When a robot's elbow overruns its travel, this part must catch it. It bolts to the elbow housing and holds two bought polyurethane blocks, one for each end of travel.

Take the elbow axis as centre, seen from the motor side, with angles counted anticlockwise from straight back. A lug on the upper arm, 39 wide, touches one block when it points at 67.5 degrees and the other at 187.5. The stop lies between those two directions. Each block is 28 high, 35 along the radius and 20 along the axis, centred at radius 102, and is held by two M4 screws 14 apart along the radius.

The housing offers a pad from radius 88 to 112 with four M8 threads at radius 100, at 105, 119, 133 and 147 degrees. The arm's hub, 168 across, turns inside. The drive can push with 960 N m. 400 a year.

At radius 102 the drive's 960 N m becomes 9.4 kN on one block, so the stop is a solid sector of S235 plate. It is 20 mm thick, as wide as the blocks, and laser cut.

The end faces follow from the lug. Half its width plus the block's height is 19.5 + 28, so each face runs parallel to the lug's direction at contact, 47.5 mm to the side of it. The outer corner of a block then lies 128.6 from the axis, which sets the outer radius at 129. The inner radius of 88 clears the turning hub by 4 mm.

Four M8 screws hold the stop. The push passes up to 56 mm beside their middle, so the worst of them takes about 9 kN. That is more than friction holds, and the screws then bear in shear. Their heads are sunk 8.5 mm deep, so nothing stands out towards the arm. Each end has two M4 threads for its block, tapped in a jig after cutting.

CAD program (OpenSCAD, mm):

```openscad
// J3 stop. A steel sector with a buffer on each end

$fn = 96;

J3_RANGE = [-155, 80];
eps = 0.2;

BUFFER_H = 28;
OVERRUN = 2.5;

// where the lug meets its buffers, and its half width there
LUG_R = 102;
LUG_HALF = 19.5;
BUFFER_SCREWS = [-7, 7];
J3_STOPS = [[270 - J3_RANGE[1] - OVERRUN, -1], [270 - J3_RANGE[0] + OVERRUN, 1]];  // angle, side

STOP_T = 20;
STOP_R = 129;
STOP_RADII = [88, 112];
STOP_FILLET = 1.5;

SCREW_R = (STOP_RADII[0] + STOP_RADII[1]) / 2;
SCREW_CLEAR = 9;      // M8
SCREW_SINK = [14, 8.5];  // counterbore: d, depth

THREAD_D = 4;         // M4
THREAD_PITCH = 0.7;
THREAD_DEPTH = 8.5;
PILOT_D = 3.3;
PILOT_DEPTH = THREAD_DEPTH + 2 * THREAD_PITCH;
POINT = tan(20);      // cone of a 140 degree drill


module sector() {
    offset(r = STOP_FILLET) offset(delta = -STOP_FILLET)
        intersection() {
            difference() {
                circle(STOP_R, $fn = 360);
                circle(STOP_RADII[0], $fn = 360);
            }
            for_stop(0);
            for_stop(1);
        }
}

// the side of a buffer's face that the sector lies on
module for_stop(i) {
    rotate(J3_STOPS[i][0])
        translate([0, J3_STOPS[i][1] * (LUG_HALF + BUFFER_H + 150)])
            square(300, center = true);
}

// counterbored from below
module screw_hole() {
    translate([0, 0, -eps])
        cylinder(d = SCREW_CLEAR, h = STOP_T + 2 * eps);
    translate([0, 0, -eps])
        cylinder(d = SCREW_SINK[0], h = SCREW_SINK[1] + eps);
}

// goes down from z = 0
module tapped_hole() {
    rotate_extrude()
        polygon([
            [0, eps],
            [0, -PILOT_DEPTH - POINT * PILOT_D / 2],
            [PILOT_D / 2, -PILOT_DEPTH],
            [PILOT_D / 2, -THREAD_DEPTH],
            [THREAD_D / 2, -THREAD_DEPTH],
            [THREAD_D / 2, eps]
        ]);
}

difference() {
    linear_extrude(STOP_T) sector();

    for (k = [0 : 3])
        rotate(105 + 14 * k) translate([SCREW_R, 0, 0]) screw_hole();

    for (stop = J3_STOPS, x = BUFFER_SCREWS)
        rotate(stop[0])
            translate([LUG_R + x, stop[1] * (LUG_HALF + BUFFER_H), STOP_T / 2])
                rotate([stop[1] * 90, 0, 0])
                    tapped_hole();
}
```
